- Holds a round window over the camera in the nose of a robot that gets thrown.
- Datum: the camera's axis, where it meets the flat face that this part sits on.
- Window: glass, 20 mm across, flush with the face in a 20.4 mm seat. A soft ring under it has to be pressed down until the glass is flush.
- Lens: its front lies 2 mm behind the face and is 10 mm across. The view must stay free to 40 degrees on every side.
- The face is 33 mm wide and ends 16 mm below the axis. Under it lie 6 mm of aluminium, which thin toward the top: to 5.3 mm at 10.5 mm above the axis, and to 4.5 mm at 14.5 mm.
- Knocks against concrete, mud, salt water.
- 200 a year.

The glass must be held down all round without the frame entering the picture. A 16 mm opening covers 2 mm of the glass's edge. Cut straight through 2.5 mm of metal, it would clip the view at atan(3 / 4.5) = 34 degrees. So the middle is dished by 0.6 mm and the opening's edge is countersunk to 18 mm, which frees about 45 degrees.

The outside is a 29 mm square with 6 mm corners, because a square has room for screws beside the glass. Four countersunk M2 screws sit 10.5 mm from both centre lines, with nothing standing proud to catch. The dish has 7.5 mm corners, so that the countersinks stay in the full thickness.

It is milled from 6061 and anodised black.

The model, in build123d:

```python
"""Camera bezel."""

from build123d import *

SIDES = (1, -1)  # left, right
CLEAR = {2: 2.4, 2.5: 2.9, 3: 3.4, 4: 4.5}  # ISO 273 clearance holes
SINK = {2: 4.5, 2.5: 5.6, 3: 6.72}  # countersinks for ISO 10642 heads
BEZEL, BEZEL_R, BEZEL_T, BEZEL_DISH, APERTURE = 29, 6, 2.5, (22, 7.5, 0.6), 16
BEZEL_SCREWS = [(a * 10.5, b * 10.5) for a in SIDES for b in SIDES]

with BuildPart() as bezel:
    with BuildSketch():
        RectangleRounded(BEZEL, BEZEL, BEZEL_R)
    extrude(amount=BEZEL_T)
    chamfer(bezel.edges().group_by(Axis.Z)[-1], 0.5)
    width, corner, depth = BEZEL_DISH
    with BuildSketch(Plane.XY.offset(BEZEL_T)):
        RectangleRounded(width, width, corner)
    extrude(amount=-depth, mode=Mode.SUBTRACT)
    with Locations((0, 0, BEZEL_T - depth)):
        CounterSinkHole(APERTURE / 2, APERTURE / 2 + 1, counter_sink_angle=90)
    with Locations(*[(x, y, BEZEL_T) for x, y in BEZEL_SCREWS]):
        CounterSinkHole(CLEAR[2] / 2, SINK[2] / 2, counter_sink_angle=90)

result = bezel.part
```
